- Carries the driving camera, with a box and lamp on top of it, beside the shoulder of a tracked robot, on the robot's right.
- Bolts to a flat vertical face with two M5 threads 90 mm apart. Their line falls 19° towards the front. Datum: the rear thread, measuring along that line.
- The camera is 62 mm long, 44 wide and 40 high. Its flat underside lies parallel to the line and 19 mm below it.
- Two M4 threads in that underside lie 21 and 61 mm forward of the datum, 40 mm out from the vertical face.
- Camera, box and lamp weigh about 0.6 kg, centred 60 mm out from the face. Allow ten times that for shocks.
- Outdoors, rain and hosing.
- 40 a year.

The camera needs a shelf square to a wall, so one bend in 4 mm 5052 sheet does the job. The blank is laser-cut, bent and painted. The upright leg is 30 mm high and the shelf 62 mm deep, which just reaches the camera's outer edge.

The shelf is 108 mm long, so the two M5 holes lie beyond both ends of the camera and their heads stay clear of it. The slope comes from the threads in the face, so the bracket itself stays square.

Shock load: 0.6 × 9.81 × 10 × 0.06 = 3.5 N m. Across the upright leg at its two holes, 97 × 4² / 6 = 259 mm³, that makes 14 MPa. The inside bend radius is 4 mm, equal to the sheet, which 5052 takes without cracking.

The model, in OpenSCAD:

```openscad
// Camera bracket.
//
// x runs forward along the shelf from its rear end, y up from the shelf's top, z out from the vertical face.
// The rear M5 thread, the brief's datum, lies at x = 9, y = 19.

$fn = 96;

TUB_BEND_R = 4;
SHELF = [108, 30, 62];
SHELF_T = 4;
VIDEO_SCREWS = [[9, 19], [99, 19]];
DRIVE_CAMERA_AT = [50, 40];
DRIVE_CAMERA_SCREWS = [[-20, 0], [20, 0]];
CLEAR_M4 = 4.5;
CLEAR_M5 = 5.5;
eps = 0.01;

length = SHELF[0];
high = SHELF[1];
out = SHELF[2];
t = SHELF_T;

// Points on an arc about c, from angle a0 to a1.
function arc(c, r, a0, a1, steps = $fn / 4) =
    [for (i = [0 : steps])
        let (a = a0 + (a1 - a0) * i / steps)
        c + r * [cos(a), sin(a)]];

// Section of the bent sheet, in (y, z).
module outline() {
    bend = [TUB_BEND_R, TUB_BEND_R + t];
    polygon(concat(
        [[high, 0], [high, t]],
        arc(bend, TUB_BEND_R, 270, 180),
        [[0, out], [-t, out]],
        arc(bend, TUB_BEND_R + t, 180, 270)
    ));
}

module bracket() {
    difference() {
        rotate([90, 0, 90])
            linear_extrude(height = length)
                outline();

        for (p = VIDEO_SCREWS)
            translate([p[0], p[1], -eps])
                cylinder(d = CLEAR_M5, h = t + 2 * eps);

        for (p = DRIVE_CAMERA_SCREWS)
            translate([DRIVE_CAMERA_AT[0] + p[0], eps, DRIVE_CAMERA_AT[1]])
                rotate([90, 0, 0])
                    cylinder(d = CLEAR_M4, h = t + 2 * eps);
    }
}

bracket();
```
